- Two lever connectors split a robot's 12 V supply on its lower deck. This piece holds them there and keeps their levers shut when someone tugs a lead or the robot is knocked.
- Datum: midway between the connectors, on the deck.
- Each connector: 18.6 (x) x 18.7 (y) x 8.4 high, centred at y = ±14.5. Three leads of 2.2 diameter leave each one toward −x, at 5.6 pitch and 3.5 above the deck.
- Deck, 7 thick: an M3 thread at (−4, 0) and a plain 3.5 hole at (7, 0).
- A tug on a lead: about 20 N.
- The leads carry up to 15 A. Room air reaches 30 °C.
- One per robot, 400 a year.

Both connectors go under one cap, with the deck as its floor. The pockets are 8.6 mm high over 8.4 mm connectors, so a lever has 0.2 mm to rise and cannot open.

The leads leave through windows 15.6 mm wide and 6 mm high. These are narrower and lower than the connector, so its front face catches on the rim when a lead is tugged.

One screw between the pockets holds the cap, its head sunk onto a 4.4 mm floor. A single screw would let the cap turn, so a 3.1 mm peg enters the plain hole.

It is printed in PLA, roof down, with pockets and peg upward. Walls and roof are 2 mm. How warm the cap gets at 15 A is to be tested.

CAD program (CadQuery, mm):

```python
"""Lever clamp. Shuts both lever connectors in on the plate."""

import cadquery as cq

SIDES = (-1, 1)
PLAY = 0.2
M3_CLEAR, M3_HEAD = 3.4, 6
LEAD_IN = 0.6
EAR_H = 4.4
LEVER_BLOCK = (18.6, 18.7, 8.4)
LEVER_Y = 14.5
CLAMP_WALL, CLAMP_WINDOW, CLAMP_SCREW_X, CLAMP_PEG = 2, (15.6, 6), -4, (7, 3.1, 3)  # the peg's x, diameter and length

length, w, h = LEVER_BLOCK[0] + 2 * PLAY, LEVER_BLOCK[1] + 2 * PLAY, LEVER_BLOCK[2] + PLAY

body = (
    cq.Workplane("XY")
    .rect(length + 2 * CLAMP_WALL, 2 * (LEVER_Y + CLAMP_WALL) + w)
    .extrude(h + CLAMP_WALL)
    .edges("|Z")
    .fillet(CLAMP_WALL)
)
peg = (
    cq.Workplane("XY")
    .center(CLAMP_PEG[0], 0)
    .circle(CLAMP_PEG[1] / 2)
    .extrude(-CLAMP_PEG[2])
    .faces("<Z")
    .edges()
    .chamfer(LEAD_IN)
)
pockets = (
    cq.Workplane("XY")
    .pushPoints([(0, s * LEVER_Y) for s in SIDES])
    .rect(length, w)
    .extrude(h)
)
windows = (
    cq.Workplane("XY")
    .pushPoints([(-length / 2, s * LEVER_Y) for s in SIDES])
    .rect(length, CLAMP_WINDOW[0])
    .extrude(CLAMP_WINDOW[1])
)

# Clearance hole under the head, and counterbore over it.
result = (
    body.union(peg)
    .cut(pockets)
    .cut(windows)
    .copyWorkplane(cq.Workplane("XY", origin=(CLAMP_SCREW_X, 0, h + CLAMP_WALL)))
    .cboreHole(M3_CLEAR, M3_HEAD, h + CLAMP_WALL - EAR_H)
)
```
